Inside each wheel of an orchard work platform, this part joins a hydraulic wheel motor to the two ears of a steered knuckle. Measured from the wheel's axis, the motor's 132 mm round body passes through it, a 186 mm square flange, 16 mm thick, lies on its outer face with M12 × 30 bolts on a 148 mm square, and two 19 mm thick ears, 110 mm wide, meet its inner face with their near sides 80 mm above and below; the rim turns round it all at a radius of 163 mm. It passes on a 12 kN wheel load acting 74 mm outside that outer face and 1,000 N m of brake torque, in mud and wet grass, and we need 600 a year.

The motor's bolts come from outside, and nuts behind would need a second spanner beside the ears, inside the rim, so the plate itself holds the threads. I cut it from 15.88 mm S355: the bolts reach 14 mm into it after the flange. Brake torque loads each bolt with only 1,000 / (4 × 0.105) = 2.4 kN.

It is 200 mm wide, 7 mm beyond the flange on each side, and 224 mm high, which leaves 13 mm beyond each ear for a weld. The bore is 132.5 mm, so the body enters freely and 14 mm of plate remains between bore and ear. Corners of 24 mm radius keep the plate 23 mm inside the turning rim.

Laser cutting gives the outline without tooling. It leaves out the four bolt holes, which the model shows at the thread's full 12 mm: they are drilled 10.2 mm and tapped M12 after the ears are welded on, so heat can't pull the pattern out of place.

The model, in OpenSCAD:

```openscad
// Knuckle plate.

$fn = 96;

SIDES = [-1, 1];
T16 = 15.88;
HOLE_PLAY = 0.25;
KNUCKLE_PLATE = [200, 224, 24];  // width, height, corner radius
MOTOR_BODY_DIAMETER = 132;
MOTOR_BOLTS = 148;
BOLT_HOLE = 12;
eps = 0.01;

module rounded_rect(width, height, radius) {
    offset(r = radius)
        square([width - 2 * radius, height - 2 * radius], center = true);
}

// A flat cut piece on z = 0, with round holes.
difference() {
    linear_extrude(height = T16)
        rounded_rect(KNUCKLE_PLATE[0], KNUCKLE_PLATE[1], KNUCKLE_PLATE[2]);

    translate([0, 0, -eps])
        cylinder(d = MOTOR_BODY_DIAMETER + 2 * HOLE_PLAY, h = T16 + 2 * eps, $fn = 192);

    for (i = SIDES, k = SIDES)
        translate([i * MOTOR_BOLTS / 2, k * MOTOR_BOLTS / 2, -eps])
            cylinder(d = BOLT_HOLE, h = T16 + 2 * eps);
}
```
